The right-hand track module of a robot needs a guard over its frame, to keep stones and hands out of the suspension. It comes off for track tensioning.

Positions are from the lower rear fixing point, x forward and y up, seen from outside.

- Fixing: four M8 tapped standoffs at (0, 0), (0, 50), (357, 45) and (316, -20), with their ends in one plane.
- Wheels that stand out through that plane: 140 mm across at (576, 59), 126 mm at (490, -65), and 100 mm at (107, 156). The first two can move 20 mm rearward.
- The track, which runs round these wheels and stands 18 mm out past the plane.
- A chain case with a round end of 57 mm radius at (-83, 40), which stays on when the guard comes off. From the round end its straight sides run rearward and down, at 25 degrees with the robot standing and 28 with the track off the ground.
- Behind the upper rear edge, near (-7, 108), a moving screw head comes within 8.2 mm of the fixing plane, side play included.
- Knocks, mud and rain; 200 a year.

A guard this size is mostly a flat sheet cut round its neighbours. It is laser-cut from 2 mm S235, bent, and powder-coated, which needs no tooling at 200 a year.

Round bites clear the wheels and the case. The one for the 126 mm wheel has a radius of 101.5 mm, so 18.5 mm remains even with the wheel 20 mm back. The bite at the chain case has a radius of 61 mm, 4 mm more than the round end. At the guard's lower rear tip the case's straight side comes closer: 1.4 mm with the robot standing, and only 0.3 mm with the track off the ground. So the guard is slid 5 mm forward on its standoffs before it is lifted off, for which the wheels leave room.

Both upper edges are bent inward as lips, which stiffen the long free edges between the standoffs. They are 9 mm deep over the outside and so reach 7 mm behind the fixing plane. The moving screw head passes with 1.2 mm to spare, so a lip 2 mm deeper would be struck.

Four 9 mm holes take the M8 screws.

The guard does not keep stones and hands out altogether. 57 mm stays open behind the 140 mm wheel, which needs 20 mm of it to move; a bite as tight as the other wheel's would still leave 38.5 mm, enough for a hand. About 80 mm stays open between the lower edge and the track, which rises with the suspension, and 38 to 50 mm between the upper edges and the track. So the outside face carries a warning sign against crushed hands (ISO 7010 W024), 50 mm wide, with the words "Drives off before you reach in" below it. It is a laminated self-adhesive film, 80 mm high with its words, and is stuck on after powder-coating. Its centre is at (250, 40), 87 mm or more from every edge and screw. The model gives its place in a comment only. The sign closes no gap: a hand still fits in, so the sign has to be wiped free of mud before each run, and replaced when knocks have made it hard to read. Stones that get in have to be cleared out before each run, also with the drives off.

CAD program (build123d, mm):

```python
"""Right cover. The lower rear fixing point lies at (-231, 149); the outside face is at z = 0 and the fixing plane at z = -2."""

from math import cos, dist, radians, sin, sqrt
from build123d import *

CLEAR = {3: 3.4, 4: 4.5, 5: 5.5, 6: 6.6, 8: 9.0, 10: 11.0}  # clearance holes, ISO 273
SKIN = 2
BAND_T = 6
TREAD_H = 15
RUN_Z = TREAD_H + BAND_T
DRIVE_D = 166  # diameter of the drive wheel
ROAD_D = 126
AXLE = (-495, RUN_Z + DRIVE_D / 2)
ROAD = (259, RUN_Z + ROAD_D / 2)
IDLER = (345, 208)
ARM_L, ARM_ANGLE = 200, 25


def turned(point, angle, about=(0, 0)):
    """A point given in a frame that is turned by angle and stands at about."""
    c, s = cos(radians(angle)), sin(radians(angle))
    return about[0] + point[0] * c - point[1] * s, about[1] + point[0] * s + point[1] * c


PIVOT = turned((ARM_L, 0), ARM_ANGLE, AXLE)
COVER_SCREWS = [(-231, 149), (-231, 199), (126, 194), (85, 129)]
COVER_LIP = 9
COVER_FOOT = [(-305, 150), (-305, 107), (-230, 102), (-121, 102), (-103, 77), (-72, 77), (-54, 102), (240, 102)]
COVER_TOPS = [((227, 256), (-50, 305)), ((-189, 276), (-281, 241))]
COVER_BITES = [(IDLER, 127), ((-122, 308), 72), (PIVOT, 61), (ROAD, 101.5)]


def lip(a, b, height):
    """A flange of cover sheet, bent down from the edge a to b of a face that lies left of it, with its outside at z = 0."""
    along = (Vector(b) - Vector(a)).normalized()
    with BuildSketch(Plane(a, x_dir=(along.Y, -along.X, 0), z_dir=-along)) as section:
        with Locations((0, -2 * SKIN)):
            Circle(2 * SKIN)
            Circle(SKIN, mode=Mode.SUBTRACT)
            Rectangle(2 * SKIN, 2 * SKIN, align=Align.MIN, mode=Mode.INTERSECT)
            with Locations((SKIN, 0)):
                Rectangle(SKIN, height - 2 * SKIN, align=(Align.MIN, Align.MAX))
    return Solid.extrude(section.sketch.face(), along * dist(a, b))


def cover_edges():
    """Where each top lip's bend begins: the top edge moved in by the bend, between the two round bites."""
    edges = []
    for (a, b), bites in zip(COVER_TOPS, (COVER_BITES[0:2], COVER_BITES[1:3])):
        along = (Vector(b) - Vector(a)).normalized()
        start = Vector(a) + Vector(-along.Y, along.X) * 2 * SKIN
        ends = []
        for way, (centre, r) in zip((1, -1), bites):
            middle = (Vector(centre) - start).dot(along)
            point = start + along * (middle + way * sqrt(r * r - (Vector(centre) - start).length ** 2 + middle * middle))
            ends.append((point.X, point.Y))
        edges.append(tuple(ends))
    return edges


def cover_face():
    front, rear = cover_edges()
    with BuildSketch() as sketch:
        Polygon(*COVER_FOOT, *front, *rear, align=None)
        for centre, r in COVER_BITES:
            with Locations(centre):
                Circle(r, mode=Mode.SUBTRACT)
        with Locations(*COVER_SCREWS):
            Circle(CLEAR[8] / 2, mode=Mode.SUBTRACT)
    return sketch.sketch


# The warning sign, a film 50 wide and 80 high, is stuck upright on the outside face after coating, with its centre at (19, 189)
with BuildPart() as part:
    extrude(cover_face(), amount=-SKIN)
    for a, b in cover_edges():
        add(lip(a, b, COVER_LIP))

result = part.part
```
